Under the cover of a cargo drone, a deck carries three electronic units: a flight controller of 85 x 44 mm and 75 g at the centre, a power module at (-28, 51) and a receiver at (28, -51), each 36 x 26 mm and under 50 g. All positions are in mm from the hub's centre. It stands on four 10 mm spacers with M3 threads at (±41, ±71), over a hatch of 144 mm diameter. Leads of up to 4 mm, sometimes two or three together, rise through the hatch 62 mm from the centre, at 0° and 180° and at 30°, 90° and so on every 60°. A chafed lead must not short on the deck. The cover leaves a circle of 150 mm radius free. Yearly need: 3,000.

The three units weigh less than 175 g together, so insulation and the lead positions decide the design. A metal sheet would be stiff enough, but a chafed lead could short on it. I take 2 mm phenolic laminate, drilled and routed flat, which needs no forming tool.

Eight holes of 12 mm lie on the 62 mm radius, right above the places where the leads come up. Each passes three 4 mm leads with room to spare. Their outer edges reach 68 mm, so a length of 144 mm leaves 4 mm of laminate at the two end holes.

The width is 160 mm. It holds both small units, which reach 64 mm from the centre, and leaves 9 mm from each spacer screw's centre to the edge. The screw holes are 3.4 mm. The corners are rounded to 25 mm, and the whole deck stays within 98 mm of the centre, well inside the cover.

The model, in build123d:

```python
"""Deck."""

import math
from build123d import *

ARM_ANGLES = [30 + 60 * k for k in range(6)]
CLEAR = {2.5: 2.9, 3: 3.4, 4: 4.5, 5: 5.5, 6: 6.6}  # clearance holes
DECK_T = 2
DECK_L = 144
DECK_W = 160
DECK_SCREW = (41, 71)
DECK_LEAD_R = 62
DECK_LEAD_D = 12
DOWN = (Align.CENTER, Align.CENTER, Align.MAX)


def polar(r, angle, side=0):
    """The point r out along a heading, and side to the left of it."""
    a = math.radians(angle)
    return (r * math.cos(a) - side * math.sin(a), r * math.sin(a) + side * math.cos(a))


DECK_SCREWS = [(i * DECK_SCREW[0], j * DECK_SCREW[1]) for i in (1, -1) for j in (1, -1)]
DECK_LEADS = [polar(DECK_LEAD_R, a) for a in (0, 180, *ARM_ANGLES)]


def holes(points, d, top, depth):
    with Locations(*[(x, y, top) for x, y in points]):
        Cylinder(d / 2, depth, align=DOWN, mode=Mode.SUBTRACT)


DECK_HOLES = {CLEAR[3]: DECK_SCREWS, DECK_LEAD_D: DECK_LEADS}

with BuildPart() as deck:
    with BuildSketch():
        RectangleRounded(DECK_L, DECK_W, 25)
    extrude(amount=DECK_T)
    for d, points in DECK_HOLES.items():
        holes(points, d, DECK_T, DECK_T)

result = deck.part
```
